Each thigh of a small walking robot is two servo carriers set end to end, and something must tie them. The same piece, bolted at one end only, serves as a hand that pushes on the floor.

- The carriers' faces are flush, and their bolt patterns are centred 38.5 mm apart.
- Each pattern: an 8 mm bore and four M3 screws on a 14 mm circle, one pair in line with the link.
- Either servo can stall at 1.27 N m, which bends the thigh across the link's face.
- As a hand: no sharp corners, and the free end reaches at least 10 mm past its pattern's centre.
- No wider than the 37 mm carriers.
- 1,200 pieces a year.

Both faces are flush, so the link can stay flat. With no bend to crack, it can be 6061-T6, which yields near 240 MPa. The shop laser-cuts it from 2 mm sheet and anodises it.

It is a 25 mm wide slot shape, 63.5 mm long. The round ends lie 12.5 mm past the pattern centres and give the hand a blunt tip. They leave 3.9 mm of metal beyond the end holes.

At stall the section through an inner screw hole sees 1,270 / (21.8 × 2² / 6) = 87 MPa, well under yield. Stiffness is the weaker side: over the 24.5 mm between the inner screws the link bends by about 1.5° at stall. I accept that, because a folded edge would cost a bend and spoil the hand.

The part in build123d (millimetres):

```python
"""Flat link."""

from build123d import *

T = 2  # sheet
STRAP = 25  # width of the link
BORE = 8  # middle hole of the pattern
PCD = 14  # circle of the pattern's four screws
HOLE = 3.2  # close clearance for M3
LINK_PITCH = 38.5


def pattern(clock=0, bore=BORE):
    """The carriers' hole pattern."""
    with BuildSketch() as holes:
        Circle(bore / 2)
        with PolarLocations(PCD / 2, 4, clock):
            Circle(HOLE / 2)
    return holes.sketch


def patterns(*places, bore=BORE):
    with BuildSketch() as holes:
        with Locations(*places):
            add(pattern(bore=bore))
    return holes.sketch


with BuildPart() as link:
    with BuildSketch():
        SlotCenterToCenter(LINK_PITCH, STRAP)
        add(patterns((-LINK_PITCH / 2, 0), (LINK_PITCH / 2, 0)), mode=Mode.SUBTRACT)
    extrude(amount=T)

result = link.part
```
